This piece fixes a brittle ferrite ring magnet to the shaft of a drain pump motor, and passes up to 0.06 N m at 3,000 rpm in both directions. The magnet is 19 mm across and 26 mm long, with a 7 mm bore and a keyway 9 mm across and 2.5 mm wide; taking its front face as datum, the 4 mm shaft has a 4.2 mm knurl from 3 to 23 mm. Thrust washers of 8 mm diameter must bear on the piece at −3.6 and 29.6 mm, all of it turns in a tube narrowing to 19.8 mm bore, and the pump needs 500,000 a year.

A press fit could crack the ferrite, so the core is moulded in place, with shaft and magnet standing in the tool. Glass-filled PBT flows into the 1.5 mm space between them and stays stiff when warm.

The plastic fills the magnet's keyway and the shaft's knurl, so torque does not rely on adhesion. On the knurl the shear is 60 / (2.1 × 264) = 0.1 MPa.

A disc at each end, 2 mm thick near the hub and 1.6 mm at the rim, traps the magnet lengthways. The discs are 18.4 mm across, inside the magnet's own diameter, so they clear the tube.

From each disc a short nose reaches out to the washer. It tapers from 8 to 7.6 mm, and only its end face takes thrust.

The part in FreeCAD (millimetres):

```python
"""Rotor core."""

import FreeCAD as App
import Part
from FreeCAD import Vector

SHAFT_D = 4
BEARING_L = 6
BEARING_Z = (0.5, 41.5)
MAGNET_D, MAGNET_BORE, MAGNET_L, MAGNET_Z, END_DISC = 19, 7, 26, 11, 2
KNURL_D, KNURL_Z, KEYWAY = 4.2, (MAGNET_Z + 3, MAGNET_Z + MAGNET_L - 3), (9, 2.5)
WASHER_D = 8
WASHER_T = 0.5
FLOAT = 0.4
WASHER_Z = (BEARING_Z[0] + BEARING_L + FLOAT, BEARING_Z[1] - FLOAT - WASHER_T)


def make_magnet():
    bore = Part.makeCylinder(MAGNET_BORE / 2, MAGNET_L)
    keyway = Part.makeBox(*KEYWAY, MAGNET_L, Vector(-KEYWAY[0] / 2, -KEYWAY[1] / 2, 0))
    return Part.makeCylinder(MAGNET_D / 2, MAGNET_L).cut(bore).cut(keyway)


nose, r = MAGNET_Z - WASHER_Z[0] - WASHER_T, MAGNET_D / 2 - 0.3
half = [(r, -END_DISC + 0.4), (WASHER_D / 2, -END_DISC), (WASHER_D / 2 - 0.2, -nose), (0, -nose)]

# A knurled seat drives the shaft from the rotor core
knurl = Part.makeCylinder(
    KNURL_D / 2, KNURL_Z[1] - KNURL_Z[0], Vector(0, 0, KNURL_Z[0] - MAGNET_Z)
)

outline = half + [(x, MAGNET_L - z) for x, z in half[::-1]]
profile = Part.makePolygon([Vector(x, 0, z) for x, z in outline + outline[:1]])
shaft_hole = Part.makeCylinder(SHAFT_D / 2, MAGNET_L + 2 * nose + 2, Vector(0, 0, -nose - 1))

core = (
    Part.Face(profile)
    .revolve(Vector(0, 0, 0), Vector(0, 0, 1), 360)
    .cut(make_magnet())
    .cut(shaft_hole)
    .cut(knurl)
)

result = core
Part.show(result)
```
